- Carries one side of a paper pallet stack, then slides out from under it.
- Datum: wall face with the blade fully in, reach positive toward the stack; lengths from the front end of the blade, which is 1400 mm long and stands 8 mm past the 1384 mm wall at both ends.
- Stack: 736 N, through three rows of blocks at 325, 750 and 1175 mm. Their outer edges lie at 40 mm reach, and they need level support to at least 110 mm. Stroke 160 mm.
- The pallet below is 1 mm under the blade; the stack must come down on it gently.
- At each row a lift prong, 60 mm long, rises through the blade, coming as near the wall as 67 mm reach.
- For narrow pallets a lift table comes to 75 mm reach; it is notched only from 31 to 110 mm either side of each row's centre, as far as 140 mm reach.
- Four guide blocks below, at 100 and 1300 mm length, -55 and -135 mm reach, each with M5 threads at ±18 and ±16 mm.
- Push lugs, 50 mm wide, are welded on top at 190 and 860 mm, reach -159 mm.
- A 40 mm square stiffening tube is welded on at -30 mm reach.
- Ten a year.

Paper rubs over this plate on every cycle, so it should be thin, smooth and unpainted. I choose 5 mm stainless 304, laser cut and passivated.

The front edge, at 135 mm reach, is ground to a 12 degree ramp, 19 mm long, ending in a 1 mm land. That leaves level support to 116 mm. With the 1 mm gap below, the stack's last drop is 2 mm instead of 6.

Under each row the edge becomes two tines, 69 mm wide, with a 72 mm slot between them. The slot gives the prong 6 mm on both sides. Between the rows the edge is cut back to 60 mm reach, which clears the lift table by 15 mm.

As the blade leaves, a row's 245 N can sit at the very tip, 145 mm from the stiffening tube. Over the 210 mm width of a tine pair that gives 41 MPa.

At the back, three tails reach to the guide blocks and push lugs; the rest is cut away. The block holes are drilled after welding and straightening.

CAD program (CadQuery, mm):

```python
"""Right blade. A finger of two tines under each row of pallet blocks.

x is the reach with its sign reversed, so the stack lies toward -x; y is the length, and z = 0 is the underside.
"""

import math
import cadquery as cq

PALLET_L = 1000
PALLET_BLOCK = (200, 150)
PALLET_ROWS = [k * (PALLET_L - PALLET_BLOCK[1]) / 2 for k in (-1, 0, 1)]
STACK_Y = 750
BASE_TUBE = (80, 80, 3)
FRAME_TUBE = (60, 60, 2)
ARM_TUBE = (60, 40, 3)
CLEAR = {4: 4.5, 5: 5.5, 6: 6.6, 8: 9, 10: 11, 12: 14, 14: 15.5}  # ISO 273 clearance holes
DEPTH = 1400
POST = BASE_TUBE[0]
ENDS_Y = (POST / 2, DEPTH - POST / 2)
BLOCK_HOLES = [(a, b) for a in (-18, 18) for b in (-16, 16)]
FRAME = FRAME_TUBE[0]
FRAME_IN_Y = ENDS_Y[0] + FRAME / 2
BLADE_T = 5
BLADE_TIP, BLADE_BACK, BLADE_TAIL = 135, -60, -165  # withdrawn, the tip lies 25 behind the face
BLADE_BEVEL, BLADE_LAND = 12, 1  # the stack slides down this ramp on to the new pallet
BLADE_NOTCH, BLADE_EAR, FINGER_W = 60, 55, 210
FINGER_SLOT = 72  # passes a prong of the lift
TINES = [sorted((y + s * FINGER_SLOT / 2, y + s * FINGER_W / 2)) for y in PALLET_ROWS for s in (-1, 1)]
BLADE_BLOCK_U = (-55, -135)
ARMS_Y = [(y + ARM_TUBE[0] / 2, DEPTH - y - ARM_TUBE[0] / 2) for y in (POST, FRAME_IN_Y)]  # left and right; each carries a rail
PUSH_Y = (190, 860)


def about(middle, size):
    return (middle - size / 2, middle + size / 2)


def gaps(ends, kept):
    """What is left of the span ends between the spans kept."""
    marks = [ends[0], *[v for span in sorted(kept) for v in span], ends[1]]
    return list(zip(marks[::2], marks[1::2]))


inward = -1
rails_y = ARMS_Y[1]
notches = gaps((BLADE_EAR, DEPTH - BLADE_EAR), [(STACK_Y + a, STACK_Y + b) for a, b in TINES])

tails = [(rails_y[0] - 24, PUSH_Y[0] + 35), about(PUSH_Y[1], 70), (rails_y[1] - 60, rails_y[1] + 24)]
edge = [(BLADE_TIP, 0), *[p for a, b in notches for p in ((BLADE_TIP, a), (BLADE_NOTCH, a), (BLADE_NOTCH, b), (BLADE_TIP, b))], (BLADE_TIP, DEPTH)]
back = [(BLADE_BACK, 0), *[p for a, b in tails for p in ((BLADE_BACK, a), (BLADE_TAIL, a), (BLADE_TAIL, b), (BLADE_BACK, b))], (BLADE_BACK, DEPTH)]
ramp = [(BLADE_TIP, BLADE_LAND), (BLADE_TIP, BLADE_T), (BLADE_TIP - (BLADE_T - BLADE_LAND) / math.tan(math.radians(BLADE_BEVEL)), BLADE_T)]

bevel = cq.Workplane("XZ").polyline([(inward * u, z) for u, z in ramp]).close().extrude(-DEPTH)

result = (
    cq.Workplane("XY")
    .polyline([(inward * u, y) for u, y in edge + back[::-1]])
    .close()
    .extrude(BLADE_T)
    .edges("|Z")
    .fillet(6)
    .faces(">Z")
    .workplane(origin=(0, 0, 0))
    .pushPoints([(inward * u + a, y + b) for u in BLADE_BLOCK_U for y in rails_y for a, b in BLOCK_HOLES])
    .hole(CLEAR[5])
    .cut(bevel)
)
```
